The electronics case on an exoskeleton's back has its power switch on top, where people grab and bump it. This piece surrounds the switch and shows the rating label.

Datum: middle of the top face's front edge; x to the wearer's left, y back, z up.

- Top face: flat, 160 mm wide, 42 mm deep. The back plate stands along its front edge and rises 35 to 45 mm above it.
- Switch at x −20, y 20: flange 18 mm across and 3 mm high, button 11 mm across, its top at z = 8. It must still be easy to press.
- Label: 41 × 23 mm, thin film, readable from above.
- The battery lids begin at x ±55 and lift straight up.
- Wiped daily; no sharp edges.
- 70 a year.

The button stands 8 mm proud on a bare face, so a sleeve or a hand can catch it. I surround it with a low cap 6 mm high. That alone would leave 2 mm of button to press, which is too much: a flat hand would still press it, and in mid-walk that switches the computer off, so that the knees lock and the hips go free. So a ring round the hole, 19 mm inside and 27 mm outside, rises to z = 10, 2 mm above the button. The ring's outer edge is rounded by 2 mm, and the hole's chamfer lies at its mouth, which at 21 mm still lets a fingertip in. A 19 mm hole clears the flange by half a millimetre all round and has a 1 mm chamfer for the fingertip.

The cap is 96 mm wide, 7 mm short of the battery lids on each side, and 41 mm deep, flush with the back of the case and 1 mm clear of the back plate. Its upper edges are rounded by 3 mm.

Beside the switch a recess of 42 × 24 mm, half a millimetre deep, takes the label, so that a cloth doesn't catch its edge. The recess's corners are rounded by only 0.5 mm, so that a label with square corners lies flat in it; with 3 mm they would overlap the rim by half a millimetre and ride up on it. Underneath, the cap is hollow, with a 4 mm border that gives glue a seat and a roof of 2.5 mm. If the hollow were open to the switch's hole, liquid from the daily wipe would run under the roof, where no cloth reaches. The ring therefore also goes down to the case, and is glued there like the border.

Seventy a year would never repay a mould, so it is printed in PA12.

CAD program (CadQuery, mm):

```python
"""Case cap. It lies round the power switch, and has a seat for the rating plate.
The brief's datum lies at (0, 140, 535) here; the axes point the same way."""

import cadquery as cq

BACK_Y = 140
CASE_TOP = 535
CASE_BACK = 182
CASE_CAP, CASE_CAP_H, CASE_LABEL = (-48, 48, BACK_Y + 1, CASE_BACK, 8), 6, (-4, 38, 150, 174, 0.5)
SWITCH_AT = (-20, 160)
RING_D, RING_H = 27, 10  # the ring rises 2 above the switch's button


def oblong(u0, u1, v0, v1, radius, start, end, inset=0):
    """An upright block with rounded corners, from one height to another."""
    return (
        cq.Workplane("XY", origin=((u0 + u1) / 2, (v0 + v1) / 2, start))
        .rect(u1 - u0 - 2 * inset, v1 - v0 - 2 * inset)
        .extrude(end - start)
        .edges("|Z")
        .fillet(radius - inset)
    )


top = CASE_TOP + CASE_CAP_H

cap = (
    oblong(*CASE_CAP, CASE_TOP, top)
    .faces(">Z")
    .edges()
    .fillet(3)
    .cut(oblong(*CASE_CAP, CASE_TOP, top - 2.5, inset=4))
    .cut(oblong(*CASE_LABEL, top - 0.5, top))
)

# glued to the case, it also shuts the hollow off from the hole
ring = (
    cq.Workplane("XY", origin=(*SWITCH_AT, CASE_TOP))
    .circle(RING_D / 2)
    .extrude(RING_H)
    .faces(">Z")
    .edges()
    .fillet(2)
)

result = (
    cap.union(ring)
    .copyWorkplane(cq.Workplane("XY", origin=(0, 0, CASE_TOP + RING_H)))
    .pushPoints([SWITCH_AT])
    .cskHole(19, 19 + 2 * 1, 90)
)
```
